A solar panel has to be fixed on the deck of a toy car by a pupil, without tools or wet glue. Datum: the middle of the panel's back, x along its length to the rear.

- The panel is 30 x 25 mm and weighs about 3 g.
- Two solder pads, 0.2 mm high, lie at x = 13, 2.1 mm apart about y = -2.7. A 1.3 mm lead leaves each one toward the rear edge.
- Two beads of solder, 0.5 mm high, stand at x = -12.4, y = ±11.4.
- The deck is flat ABS with windows. Under the panel it offers a rail from y = -7.75 to 2.75 and another from y = 11.25 outward.
- A hand may press on the panel with 50 N.
- It is used in full sun. 200,000 a year.

Foam with adhesive on both sides does it in one move: peel, stick, press. The foam also swallows the one bead of solder that it covers, which a hard pad would rock on.

The thickness is 1.5 mm, the 0.2 mm solder pad plus the 1.3 mm lead, so the leads fit between panel and deck. A notch 4.5 mm deep and 5 mm wide in the rear edge makes room for both joints and lets the leads out.

The pad is as long as the panel but only 20 mm wide, and lies level with the panel's edge at y = 12.5. There it bears on both rails, which share a hand's load. The strip left bare on the other side lies almost wholly over a window, where there is little to stick to.

A steel-rule die cuts it from the roll, liners included, with corners rounded 0.5 mm. How well it holds in hot sun is to be tested.

The model, in CadQuery:

```python
"""Tape pad. Foam with adhesive on both sides.

The origin is the middle of the pad's underside, on the deck; the middle of the panel's back lies at y = -2.5, z = 1.5.
"""

import cadquery as cq

PANEL_W = 25
PAD_AT = (13, -2.7)
TAPE_L, TAPE_W, TAPE_T = 30, 20, 1.5
TAPE_CORNER_R = 0.5
TAPE_Y = (PANEL_W - TAPE_W) / 2  # level with the panel's far edge, so that the plate's side rail shares a hand's load with the middle one
TAPE_NOTCH = (4.5, 5)

notch = (
    cq.Workplane("XY")
    .center(TAPE_L / 2 - TAPE_NOTCH[0] / 2, PAD_AT[1] - TAPE_Y)
    .rect(*TAPE_NOTCH)
    .extrude(TAPE_T)
)

pad = (
    cq.Workplane("XY")
    .rect(TAPE_L, TAPE_W)
    .extrude(TAPE_T)
    .cut(notch)
    .edges("|Z")
    .fillet(TAPE_CORNER_R)
)

result = pad
```
